This part holds the eye and lid bearings in a toy's head and carries the face gearbox, which twists it with up to 0.12 N·m; 50,000 a year, heights from the table, plan from the neck's axis, y forward. Hollow eyeballs, 26 inside, turn on 2.5 mm upright pegs at (±21, 68), the lids on 2 mm cross pins, knurled to 2.17 under their heads, at height 223, y 68, outside x ±38.3, and a cam's 23 mm journal at (0, 20). The cam's light gate stands up to height 233.8 at x 17.8 to 29.3, y 17 to 23. Below, frame posts end at 229.2 under (±22, 42), (27, 8) and (−27, 17), and a slider's top lies at 226.4; its upright 2 mm post moves from y 48 to 55.5, drawn back by a spring at height 232.8. The head's 6 mm bosses end at y 50, x ±56, height 237; the gearbox seats at 234 over (17.5, −6) and (−29, 6), a lamp board at 264 over (±29, 32).

So many axes must agree that they belong in one moulding. A 1.8 mm ABS plate at height 229.2 lies on the lower posts and holds the upper eye bearings, on arms 6 mm wide that reach into the balls, and the cam's journal with 0.2 mm of play. A notch 9 mm wide, open at the side, lets the light gate through.

Two cheeks hang down beside the eyes for the lid pins. Their holes are 1.97 mm, so the pins press in and their knurls bite by 0.2 mm.

Two ears fix the frame to the head. Each has a socket 1.2 mm deep round the end of a boss, which sets the eyes in their openings. One socket is 0.4 mm longer than round, so that shrinkage cannot jam the pair. The arms to the ears are 3 mm thick.

The gearbox posts stand 48 mm apart, so the twist loads each with 0.12 / 0.048 = 2.5 N. The lamp board's posts are 33 mm tall and cored from below. Two ribs stop 0.2 mm above the slider and hold it down, and a small post at y 34 anchors the spring.

The part in build123d (millimetres):

```python
"""Upper frame."""

import math
from build123d import *

DRAFT = 0.7
BORE_DRAFT = 0.55
BIG, SMALL = 3.0, 2.6  # tapping screws in housings and in mechanisms
PILOT = {BIG: 2.4, SMALL: 2.05}
CLEAR = {BIG: 3.3, SMALL: 2.9}
BOSS = {BIG: 6.0, SMALL: 5.2}
LEAD_IN, PILOT_PLAY = 0.4, 0.08  # chamfer at the mouth of a seat; play of a dowel or spigot
PIN = 2.0
COVER_W = 25
MOUNT_EARS = [(26, -17.5), (14, 29)]
FACE_BOX_Z = 259
EYE_X = 21
EYE_Y = 68
EYE_Z = 223
LID_HUB = (35.9, 38.3, 4.4)
PEG = 2.5
UPPER_Z = 229.2
PLATE = 1.8
CHEEK = (LID_HUB[1] + 0.3, LID_HUB[1] + 3)
FRAME_SCREWS = [(22, 42), (-22, 42), (27, 8), (-27, 17)]
FRAME_EARS, EAR_Y, EAR_BACK, EAR_SOCKET = [(56, 237), (-56, 237)], 50, 2, 1.2
CAM_Y = 20
CAM_JOURNAL = 23
SLIDER_HALF = 13.3
SLIDER_Z = 224.6
SLIDER_THICK = 1.8
SPRING_POSTS, SPRING_POST_D, SPRING_Z = (34, 50.5), 2, 232.8  # on the upper frame and on the slider
LIGHT_AT = (0, 22, 264)
LIGHT_HOLES = [(29, 10), (-29, 10)]
CUT = Mode.SUBTRACT
ALONG_Y = Plane((0, 0, 0), x_dir=(0, 0, 1), z_dir=(0, 1, 0))  # takes (z, x)
FACE_BOX = Plane((0, CAM_Y, FACE_BOX_Z), x_dir=(0, -1, 0), z_dir=(0, 0, -1)).location


def spot(place, *point):
    """Where a point of a placed piece lies."""
    return tuple((place * Pos(*point)).position)


def placed(at, places):
    return [(at[0] + x, at[1] + y) for x, y in places]


def swapped(points):
    return [(b, a) for a, b in points]


def peg(at, d, root, tip, on=Plane.XY, taper=DRAFT):
    """A round post or core pin, d across at its tip and wider toward its root."""
    plane = Plane(on.from_local_coords((*at, root)), x_dir=on.x_dir, z_dir=on.z_dir * math.copysign(1, tip - root))
    long = abs(tip - root)
    return Solid.make_cone(d / 2 + long * math.tan(math.radians(taper)), d / 2, long, plane) if taper else Solid.make_cylinder(d / 2, long, plane)


def brick(xs, ys, root, tip, on=Plane.XY, taper=DRAFT):
    """A rib or pocket, xs by ys at its tip and wider toward its root."""
    (x0, x1), (y0, y1), long = sorted(xs), sorted(ys), abs(tip - root)
    grow = long * math.tan(math.radians(taper))
    low, high = (grow, 0) if tip > root else (0, grow)
    corner = Plane((x0 - low, y1 + low, min(root, tip)), x_dir=(1, 0, 0), z_dir=(0, -1, 0))
    wedge = Solid.make_wedge(x1 - x0 + 2 * low, long, y1 - y0 + 2 * low, low - high, low - high, x1 - x0 + low + high, y1 - y0 + low + high, corner)
    return on.location * wedge


def posts(places, d, root, tip, on=Plane.XY, taper=DRAFT, mode=Mode.ADD):
    add([peg(at, d, root, tip, on, taper) for at in places], mode=mode)


def holes(places, d, start, end, on=Plane.XY):
    posts(places, d, start, end, on, 0, CUT)


def bores(places, d, mouth, end, on=Plane.XY):
    """Cored holes, d across at the mouth and narrower toward the end."""
    posts(places, d - 2 * lean(abs(end - mouth), BORE_DRAFT), mouth, end, on, BORE_DRAFT, CUT)


def rib(xs, ys, root, tip, on=Plane.XY, taper=DRAFT, mode=Mode.ADD):
    add(brick(xs, ys, root, tip, on, taper), mode=mode)


def lead_ins(places, d, face, toward, on=Plane.XY, size=LEAD_IN):
    """Chamfers the mouths of holes that run from a face toward a depth."""
    posts(places, d - 0.1, face, face + math.copysign(size + 0.05, toward - face), on, 45, CUT)


def pilots(places, screw, face, end, on=Plane.XY, d=None):
    """Pilot holes for tapping screws, with a lead-in."""
    d = d or PILOT[screw]
    bores(places, d, face, end, on)
    lead_ins(places, d, face, end, on)


def sockets(places, boss, floor, mouth, on=Plane.XY):
    """Seats for the ends of two bosses. The second is drawn out toward the first, so that shrinkage does not jam the pair."""
    (x0, y0), (x1, y1), d = *places, boss + PILOT_PLAY
    seats = []
    for z, taper in ((floor, DRAFT), (mouth - LEAD_IN, 45)):
        with BuildSketch(on.offset(z), mode=Mode.PRIVATE) as pair:
            with Locations((x0, y0)):
                Circle(d / 2)
            with Locations((x1, y1)):
                SlotCenterToCenter(0.4, d, rotation=math.degrees(math.atan2(y1 - y0, x1 - x0)))
        seats += [Solid.extrude_taper(face, on.z_dir * (mouth + 0.2 - z), -taper) for face in (on.offset(z) * pair.sketch_local).faces()]
    return seats


def lean(height, angle=DRAFT):
    return height * math.tan(math.radians(angle))


def eye_arms():
    """The two arms of a frame plate that reach into the eyeballs."""
    with BuildSketch() as arms:
        with Locations((-EYE_X, EYE_Y - 10), (EYE_X, EYE_Y - 10)):
            SlotCenterToCenter(20, 6, rotation=90)
        with Locations((-EYE_X, EYE_Y), (EYE_X, EYE_Y)):
            Circle(PEG / 2 + 0.1, mode=CUT)
    return arms.sketch


def cheek(side, outline):
    """A drafted wall under the upper frame that carries a lid pivot."""
    with BuildPart() as wall:
        with BuildSketch(Plane.YZ):
            Polygon(*outline, align=None)
        extrude(amount=side * 50, dir=(1, 0, 0))
        low, slope = EYE_Z - 3, lean(UPPER_Z - EYE_Z + 3, BORE_DRAFT)
        rib((side * (CHEEK[0] + slope), side * (CHEEK[1] - slope)), (40, 80), UPPER_Z, low, taper=BORE_DRAFT, mode=Mode.INTERSECT)
    return wall.part


top = UPPER_Z + PLATE
mounts = [spot(FACE_BOX, *ear)[:2] for ear in MOUNT_EARS]
lights = placed(LIGHT_AT, LIGHT_HOLES)
with BuildPart() as part:
    with BuildSketch(Plane.XY.offset(UPPER_Z)):
        Polygon((-33, 2), (-12, 2), (10, 2), (13, -10), (22, -10), (32, 5), (32, 15.5), (16.5, 15.5), (16.5, 24.5), (34, 24.5), (34, 36), (61, 43), (61, EAR_Y), (-61, EAR_Y), (-61, 43), (-33, 36), align=None)
        with Locations((0, EAR_Y)):  # way for the slider's post
            SlotOverall(2 * (EAR_Y - SPRING_POSTS[1]) + 8, SPRING_POST_D + 1.2, rotation=90, mode=CUT)
        add(eye_arms())
        for side in (-1, 1):
            with Locations((side * sum(CHEEK) / 2, EYE_Y - 13)):
                Rectangle(CHEEK[1] - CHEEK[0], 12)
        with Locations((0, CAM_Y)):
            Circle(CAM_JOURNAL / 2 + 0.1, mode=CUT)
        with Locations(*FRAME_SCREWS):
            Circle(CLEAR[SMALL] / 2, mode=CUT)
    extrude(amount=PLATE)
    with BuildSketch(Plane.XY.offset(top)):  # the arms to the ears are thicker
        for side in (-1, 1):
            Polygon(*[(side * x, y) for x, y in ((30, 36.5), (60.5, 43.7), (60.5, EAR_Y - 1), (30, EAR_Y - 1))][::side], align=None)
    extrude(amount=1.2, dir=(0, 0, 1))
    for side in (-1, 1):
        add(cheek(side, [(EAR_Y - 2, UPPER_Z), (EYE_Y - 3, EYE_Z - 2.5), (EYE_Y + 1.2, EYE_Z - 2.5), (EYE_Y + 2.5, EYE_Z - 1), (EYE_Y + 2.4, EYE_Z + 1.5), (EYE_Y - 7, UPPER_Z)]))
        holes([(EYE_Y, EYE_Z)], PIN - 0.03, side * (CHEEK[0] - 1), side * (CHEEK[1] + 1), Plane.YZ)
        lead_ins([(EYE_Y, EYE_Z)], PIN - 0.03, side * CHEEK[1], 0, Plane.YZ)
        rib((side * (SLIDER_HALF - 2), side * (SLIDER_HALF - 0.6)), (41, EAR_Y - 0.5), UPPER_Z, SLIDER_Z + SLIDER_THICK + 0.2, taper=0)  # holds the slider down
    posts([(0, SPRING_POSTS[0])], SPRING_POST_D - 0.06, top, SPRING_Z + 3, taper=BORE_DRAFT)
    for x, z in FRAME_EARS:  # each ear takes the end of a boss of the head
        rib((x - 4.8, x + 4.8), (EAR_Y - EAR_BACK, EAR_Y + EAR_SOCKET), UPPER_Z, z + 4.8, taper=0.5)
    add(sockets(swapped(FRAME_EARS), BOSS[BIG], EAR_Y, EAR_Y + EAR_SOCKET, ALONG_Y), mode=CUT)
    holes(swapped(FRAME_EARS), CLEAR[BIG], EAR_Y - EAR_BACK - 1, EAR_Y, ALONG_Y)
    posts(mounts, BOSS[SMALL], top, FACE_BOX_Z - COVER_W)
    posts(mounts, BOSS[SMALL], UPPER_Z, UPPER_Z - 3)
    pilots(mounts, SMALL, FACE_BOX_Z - COVER_W, UPPER_Z - 3)
    posts(lights, BOSS[SMALL] + 0.6, top, LIGHT_AT[2])
    posts(lights, 3, UPPER_Z, LIGHT_AT[2] - 10, mode=CUT)
    pilots(lights, SMALL, LIGHT_AT[2], LIGHT_AT[2] - 8.8)

result = part.part
```
